When a motor's holding brake loses current, six springs push this part 0.2 mm on to a friction disc; with current, a magnet pulls it back. The magnet's poles cover 42 to 60 mm and 88 to 105.5 mm in diameter. The springs press with 120 N each on a 97 mm circle, and the lining runs from 73 to 87 mm.

Three fixed posts, 7 mm across, stand on a 95 mm circle and keep the part from turning. Midway between them, on a 97 mm circle, three 7 mm screw heads rise 5.2 mm from the magnet's face. A hub up to 40.8 mm across turns inside, and the housing's wall is at 113 mm. If the brake slips, this part takes 11.5 N m. Plan for 30,000 a year.

It must carry flux from one pole to the other and stay flat, as the whole stroke is 0.2 mm. I use soft S235 plate, blanked to outline and ground on both faces to 5.8 mm. Across the inner pole's edge that gives the flux π × 60 × 5.8 = 1,090 mm² of steel.

The outside is 105 mm, which nearly covers the outer pole and gives the springs a seat. The 43 mm bore clears the hub by 1.1 mm.

Three open notches, 7.4 mm wide, slide on the posts with 0.2 mm a side. Each takes 11.5 / 3 / 0.0475 = 81 N when the brake slips. Three more, 9 mm wide, clear the screw heads. All six end at or outside the lining's edge, so the friction face stays whole, and the blanking die cuts them with the outline.

The model, in CadQuery:

```python
"""Armature."""

import math
import cadquery as cq

LEAD = 0.5  # taken off the radius of BRAKE_D, for a 105 mm outside
BRAKE_D = 106
ARMATURE_T = 5.8
ARMATURE_BORE = 43
BRAKE_PCD = 97
SPACER_PCD = 95
GUIDE_W = 7.4
HEAD_NOTCH_W = 9
SPACER_ANGLES = (45, 165, 285)
FIXING_ANGLES = (105, 225, 345)


def notched_disc(notches):
    """The brake's round with open notches: (angles, pitch circle, width)."""
    disc = cq.Workplane("XY").circle(BRAKE_D / 2 - LEAD).extrude(ARMATURE_T)
    for angles, pcd, wide in notches:
        disc = disc.cut(
            cq.Workplane("XY")
            .polarArray(pcd / 2 + wide, angles[0], 360, len(angles))
            .slot2D(3 * wide, wide)
            .extrude(ARMATURE_T)
        )
    return (
        disc.edges("|Z")
        .filter(lambda e: math.hypot(e.Center().x, e.Center().y) > BRAKE_D / 2 - 2 * LEAD and abs(e.Center().y) > 0.01)
        .fillet(1.5)
    )


HEAD_NOTCHES, GUIDE_NOTCHES = (FIXING_ANGLES, BRAKE_PCD - 1, HEAD_NOTCH_W), (SPACER_ANGLES, SPACER_PCD, GUIDE_W)

result = (
    notched_disc([HEAD_NOTCHES, GUIDE_NOTCHES])
    .faces(">Z")
    .workplane(origin=(0, 0, 0))
    .hole(ARMATURE_BORE)
)
```
